- Accessory clamps for the 25 x 10 mm rail section grip this part on each side of an operating table. The section lies flat, 25 mm across the table.
- It sits on two round seats, 14 mm in diameter and 300 mm apart, each with an M6 thread from above. They hold it 24 mm over the frame.
- A foam pad ends 9 mm inboard of the line through the threads. The frame's outer face is 11 mm outboard of it.
- Clamps slide along the top, so nothing may stand proud.
- At least 350 mm of length is wanted, for two clamps.
- Load: 10 kg of accessories, anywhere along it.
- Disinfectant daily. 80 a year.

The clamps fix the section, and 25 x 10 mm is a stock flat bar, so the rail is sawn to 450 mm and needs only two holes. Stainless 304 stands the disinfectant and the rubbing of clamps.

With 98 N midway between the seats, bending is 98 × 300/4 = 7.4 N m on 25 × 10²/6 = 417 mm³, or 18 MPa. With 98 N at the rail's very end, bending at the nearer hole is 98 × 75 = 7.4 N m too. The countersink leaves at least 11.6 mm of the width there, so that is 7.4 N m on 11.6 × 10²/6 = 193 mm³, or 38 MPa, which is still little for 304.

The screws are countersunk, so nothing stands proud of the top. Their line is 4 mm off the bar's middle, toward the pad. The inner edge then stops 0.5 mm short of the foam where the brief has it, and the outer edge stands 5.5 mm beyond the frame, where a clamp can hook round it.

Clamps hold the section by both long edges, and 0.5 mm is no room for a jaw. The pad's designer is therefore asked to cut the foam back by 15 mm, through its full height and along the rail's whole 450 mm. That leaves 15.5 mm for the jaws. Until the foam is cut, no clamp goes on.

Clamps can't slide past the seats, which leave only 1.5 mm free under the inner edge. The 286 mm between the seats is 64 mm short of the 350 mm wanted for two clamps, so the rail runs on for 68 mm beyond each seat. That makes 422 mm in all. A 380 mm rail would have 352 mm in all, but only 33 mm of it beyond each seat, which is short for a clamp. The model below includes neither the pad nor the seats.

Both holes share the same offset, so one part serves either side when turned round.

The part in CadQuery (millimetres):

```python
"""Side rail."""

import cadquery as cq

SIDES = (-1, 1)
CLEAR = {2: 2.2, 2.5: 2.7, 3: 3.4, 4: 4.5, 5: 5.5, 6: 6.6, 8: 9, 10: 11, 12: 13.5}  # clearance holes
SUNK = 2.24  # ISO 10642 head over thread
SIDE_RAIL = (450, 25, 10)
RAIL_STUDS = 150


result = (
    cq.Workplane("XY")
    .box(*SIDE_RAIL, centered=(True, True, False))
    .faces(">Z")
    .workplane(origin=(0, 0, SIDE_RAIL[2]))
    .pushPoints([(side * RAIL_STUDS, 4) for side in SIDES])
    .cskHole(CLEAR[6], SUNK * 6, 90)
)
```
